This part carries a servomotor under a gear housing and closes the housing. Origin: motor axis; x, y in mm.

- Motor: 60 mm square flange, pilot Ø50×2.5, four M4 on Ø70 at 45°. The shaft ends 21 mm past the flange and carries a gear, Ø20, on its last 9 mm.
- Mating wheel: axis at (12.3, 33.8), 7–15 mm inside the housing face.
- Housing: M5 at (−41.7, −20.2), (−41.7, 55.8), (53.3, −20.2), (53.3, 55.8); 4 mm pins at (±30, 0), the one at x=−30 a diamond pin.
- An 18 mm cable sleeve passes at (−27, 74) and a 3 mm wire at (−35, 85).
- A connector block hangs from M4 at (0.3, 83.8) and (40.3, 43.8).
- A cover closes round the part. Its inner walls stand at x=−64 and 71.6, y=−36 and 101.5; a 6 mm foam strip seals between.
- Motor peak 3.2 N·m. Oil inside, coolant mist outside. Faces that close the oil get liquid gasket, and all screws thread-locking sealant. 2,000 a year.

The gears set the thickness. The shaft ends 21 mm past the flange and the wheel ends 15 mm inside the housing, so a 6 mm plate brings the two level. It also gives the M4 threads 6 mm of depth. Two of them, at (24.7, 24.7) and (40.3, 43.8), run through into the oil, and the sealant on their screws shuts them.

The gears must stay 36 mm apart, so the motor's pilot bore and two reamed pin holes locate the plate and the screws only clamp. The pins lie under the edge of the motor's flange, which keeps them from working out. A 22 mm hole lets the 20 mm gear through with the motor, so motor and gear come out together.

The outline stands 4.3 mm inside the cover's walls on every side. That squeezes the 6 mm foam by over a quarter. A 28 by 27 mm window passes the cable sleeve and the wire.

I mill it from 6061-T6 plate, from both sides. It is flat, light and precise, and needs no tool of its own.

The model, in FreeCAD:

```python
"""J4 motor plate. The motor's axis stands at x=139.7, y=-11.8; the motor's flange bears at z=70, the housing at z=76."""

import math
import FreeCAD as App
import Part
from FreeCAD import Vector

LEAD = 0.5  # lead-in chamfer of seats
CLEARANCE = {3: 3.4, 4: 4.5, 5: 5.5, 6: 6.6, 8: 9, 10: 11, 12: 13.5, 16: 18}


def polar(radius, angle, centre=(0, 0)):
    return (centre[0] + radius * math.cos(math.radians(angle)), centre[1] + radius * math.sin(math.radians(angle)))


def bolt_circle(diameter, count, start=0, centre=(0, 0)):
    return [polar(diameter / 2, start + 360 * k / count, centre) for k in range(count)]


def oblong(u0, v0, u1, v1, radius, low, high):
    """A block with rounded upright edges."""
    block = Part.makeBox(u1 - u0, v1 - v0, high - low, Vector(u0, v0, low))
    return block.makeFillet(radius, [e for e in block.Edges if e.BoundBox.ZLength > (high - low) / 2])


def seat(level, diameter, depth, at):
    """An H7 bore with a lead-in."""
    lead = Part.makeCone(diameter / 2 + LEAD, diameter / 2, LEAD, Vector(*at, level))
    bore = Part.makeCylinder(diameter / 2, depth - LEAD, Vector(*at, level + LEAD))
    return lead.fuse(bore)


def drilled(level, diameter, depth, spots):
    return [Part.makeCylinder(diameter / 2, depth, Vector(x, y, level)) for x, y in spots]


SMALL_MOTOR = {"frame": 60, "pilot": 50, "spigot": 2.5, "circle": 70, "screw": 4}
MOTOR_TEETH = 18
J4_TEETH = 54


def motor_spots(motor, centre=(0, 0), turn=0):
    return bolt_circle(motor["circle"], 4, 45 + turn, centre)


def motor_face(level, motor, centre, depth):
    """Pilot bore and tapped holes for a motor's flange."""
    return [seat(level, motor["pilot"], motor["spigot"] + 0.5, centre)] + drilled(level, motor["screw"], depth, motor_spots(motor, centre))


J4_PINION_AT = (152, 22)
J4_MOTOR_AT = polar((MOTOR_TEETH + J4_TEETH) / 2, -110, J4_PINION_AT)
BLOCK_FACE = 76
J4_PLATE_SPOTS = [(x, y) for x in (98, 193) for y in (-32, 44)]
J4_PLATE_DOWELS = bolt_circle(SMALL_MOTOR["frame"], 2, 0, J4_MOTOR_AT)  # the edge of the motor's flange keeps them in
DUCT_BACK = 52  # room for the sleeve's bend
J4_PLATE_FACE = BLOCK_FACE - 6
J4_PLATE_SIDES = (80, -43.5, 207, 85.4)
JUNCTION_SPOTS = [(140, 72), (180, 32)]

plate = oblong(*J4_PLATE_SIDES, 3, J4_PLATE_FACE, BLOCK_FACE)

# cable way
plate = plate.cut(oblong(100, DUCT_BACK, 128, 79, 5.5, J4_PLATE_FACE, BLOCK_FACE + 0.5))

# J4 motor
for room in motor_face(J4_PLATE_FACE, SMALL_MOTOR, J4_MOTOR_AT, 7.5):
    plate = plate.cut(room)

holes = [
    *drilled(J4_PLATE_FACE, 22, 7, [J4_MOTOR_AT]),  # gear way
    *drilled(J4_PLATE_FACE, CLEARANCE[5], 7, J4_PLATE_SPOTS),  # plate screws
    *drilled(J4_PLATE_FACE, 4, 7.5, JUNCTION_SPOTS),  # junction screws
    *drilled(J4_PLATE_FACE, 4, 7, J4_PLATE_DOWELS),  # dowels
]
for hole in holes:
    plate = plate.cut(hole)

result = plate.removeSplitter()
Part.show(result)
```
